The coils of a servo motor's stator must turn round the front end of its iron without touching it. We want one piece for all twelve teeth, 5,000 a year.

Datum: the stack's front face, on the shaft axis.
- Teeth: 9 mm wide, every 30°, bore 64 mm, slot mouths 4.6 mm.
- Six radial slots in the iron, 2 x 2.6 mm, at radius 61.4 mm, in line with every second tooth. At the other six teeth, bumps 2 mm across stand 0.2 mm proud at radius 56.5 mm.
- Slot film, 0.25 mm thick, stands 4 mm out along the tooth flanks and under the tooth tips.
- After winding, a wedge with a head 8 mm wide slides into each slot from the rear, on the film behind the tooth tips, and stands 12.5 mm out.
- Each coil: 1.8 mm wire, between radii 35.8 and 58.7 mm, building up 6.8 mm over whatever it turns on. It is wound under tension by a needle through the slot mouths.
- A rotor 62.8 mm across passes through. The housing's bore is 127 mm, and the next part is 16 mm ahead.

Insulation class: 155 °C, 400 V mains.

It has to insulate, stay stiff under the wire's pull and bear 155 °C, so it is moulded in PPS-GF40. Every feature opens along the axis, so the mould needs no slides.

Twelve bridges carry the wire over the teeth. They are 6 mm high with 1.6 mm edge radii, which leaves 4.4 mm of straight flank for the 4 mm of film. Each is hollow underneath, for an even 2 mm wall, and the hollow also clears the bumps.

The coils reach 12.8 mm above the stack. An inner and an outer wall, 13 mm high, keep the turns from slipping off. The inner wall is parted at the slot mouths, so the needle can pass. Its ends slant as the tooth tips do, so the film's lips clear them by 0.1 mm, and the wedge, a film's thickness further back, by 0.3 mm. Bridges blend into the walls with 0.9 mm radii.

The bore is 65.2 mm, set 0.6 mm back from the teeth, and the foot is 125 mm across, 1 mm clear of the housing. Six 1.9 mm pegs sit in the radial slots, which centre the cap even if it shrinks unevenly.

The model, in CadQuery:

```python
"""Coil end cap. The front one. Origin: the face that lies on the stack."""

from math import cos, hypot, radians, sin, tan
import cadquery as cq

LEAD_IN = 0.5
CORE_DRAFT = 2
SLOTS, STATOR_BORE = 12, 64
TOOTH_W, TOOTH_NECK, TIP_T = 9, 34.6, 1
SLOT_MOUTH = 4.6  # for a winding needle 4 wide with a 2.2 bore; the coils leave it a lane of 4.3
LOCK_R = 56.5
LOCK_D = 2
PEG_R, PEG_D, PEG_PLAY, PEG_LEN, PEGS = 61.4, 2, 0.1, 3, 6  # the pegs that place the end caps, behind the teeth, where the flux parts
END_CAP_D, END_CAP_BORE, END_CAP_H, END_CAP_WALL, BRIDGE_H, BRIDGE_R, MOULD_DRAFT = 125, 65.2, 13, 2, 6, 1.6, 0.6
WALL_R = 59.9
CHEEK_T = 1.8
BLEND_R = 0.9


def slope(length, angle):
    return length * tan(radians(angle))


def turned(x, y, angle):
    a = radians(angle)
    return x * cos(a) - y * sin(a), x * sin(a) + y * cos(a)


def mirrored(side):
    return [*side, *[(x, -y) for x, y in side[::-1]]]


def solid_of(corners):
    """What half a section (r, z) sweeps about z."""
    return cq.Workplane("XZ").polyline(corners).close().revolve(360, (0, 0, 0), (0, 1, 0))


def around(part, angles):
    """Copies of a part, turned about z."""
    copies = [part.val().rotate(cq.Vector(0, 0, 0), cq.Vector(0, 0, 1), a) for a in angles]
    return cq.Workplane(obj=cq.Compound.makeCompound(copies))


TOOTH_ANGLES = [360 / SLOTS * k for k in range(SLOTS)]
SLOT_ANGLES = [360 / SLOTS * (k + 0.5) for k in range(SLOTS)]
PEG_PLACES = [turned(PEG_R, 0, 360 / PEGS * k) for k in range(PEGS)]


def bridge_hollows():
    """Core an end cap's bridges out from below, to an even wall; they also clear the first sheet's half-shears."""
    inner, outer = END_CAP_BORE / 2 + END_CAP_WALL + 1, LOCK_R + LOCK_D
    outline = cq.Sketch().rect(outer - inner, TOOTH_W - 2 * END_CAP_WALL).vertices().fillet(1)
    one = (
        cq.Workplane("XY")
        .placeSketch(outline)
        .extrude(BRIDGE_H - END_CAP_WALL, taper=CORE_DRAFT)
        .translate(((inner + outer) / 2, 0, 0))
    )
    return around(one, TOOTH_ANGLES)


def mouths():
    """Part an end cap's inner wall into cheeks with the outline of the tooth tips; they run out into the blends of the bridges."""
    bore = cq.Vector(STATOR_BORE / 2 - 1, -SLOT_MOUTH / 2, 0)
    tip = cq.Vector(STATOR_BORE / 2 + TIP_T, -SLOT_MOUTH / 2, 0)
    neck = cq.Vector(*turned(TOOTH_NECK, TOOTH_W / 2, -180 / SLOTS), 0)
    run_out = neck + (tip - neck).normalized() * (BLEND_R / 2)
    corners = mirrored([(bore.x, bore.y), (tip.x, tip.y), (run_out.x, run_out.y), (run_out.x + BLEND_R, bore.y)])
    low = cq.Wire.makePolygon([cq.Vector(x, y, 0) for x, y in corners], close=True)
    high = low.offset2D(slope(END_CAP_H, MOULD_DRAFT), "intersection")[0].translate(cq.Vector(0, 0, END_CAP_H))
    return around(cq.Workplane(obj=cq.Solid.makeLoft([low, high])), SLOT_ANGLES)


def end_cap(outside):
    """A moulded ring that carries the coil ends over the teeth; outside: the corners (r, z) of its outer wall, from the stack up."""
    bore, wall, half, height = END_CAP_BORE / 2, CHEEK_T, TOOTH_W / 2, outside[-1][1]
    lean, peg = slope(END_CAP_H, MOULD_DRAFT), (PEG_D - PEG_PLAY) / 2

    outer_wall = solid_of([(WALL_R, 0), *outside, (WALL_R + slope(height, MOULD_DRAFT), height)])
    inner_wall = solid_of([(bore, 0), (bore + wall, 0), (bore + wall - lean, END_CAP_H), (bore + lean, END_CAP_H)])
    bridge = (
        cq.Workplane("YZ", origin=(bore + wall / 2, 0, 0))
        .polyline([(-half, 0), (half, 0), (half - 0.07, BRIDGE_H), (0.07 - half, BRIDGE_H)])
        .close()
        .extrude(WALL_R + LEAD_IN - bore - wall / 2)
        .edges("|X and >Z")
        .fillet(BRIDGE_R)
    )
    body = outer_wall.union(inner_wall).union(around(bridge, TOOTH_ANGLES))

    def meets_wall(edge):
        """Whether a bridge runs into a wall here, above the stack."""
        c = edge.Center()
        return 1 < c.z < BRIDGE_H + 1 and bore + wall / 2 < hypot(c.x, c.y) < WALL_R + 1 and edge.Length() < TOOTH_W

    body = body.edges().filter(meets_wall).fillet(BLEND_R)
    body = body.cut(mouths()).cut(bridge_hollows())

    pin = solid_of([(0, 0), (peg, 0), (peg - 0.03, LEAD_IN - PEG_LEN), (peg - LEAD_IN, -PEG_LEN), (0, -PEG_LEN)])
    for x, y in PEG_PLACES:
        body = body.union(pin.translate((x, y, 0)))
    return body


rim, wall = END_CAP_D / 2, WALL_R + END_CAP_WALL

result = end_cap([(rim, 0), (rim - 0.05, END_CAP_WALL), (wall, END_CAP_WALL), (wall - slope(END_CAP_H, MOULD_DRAFT), END_CAP_H)])
```
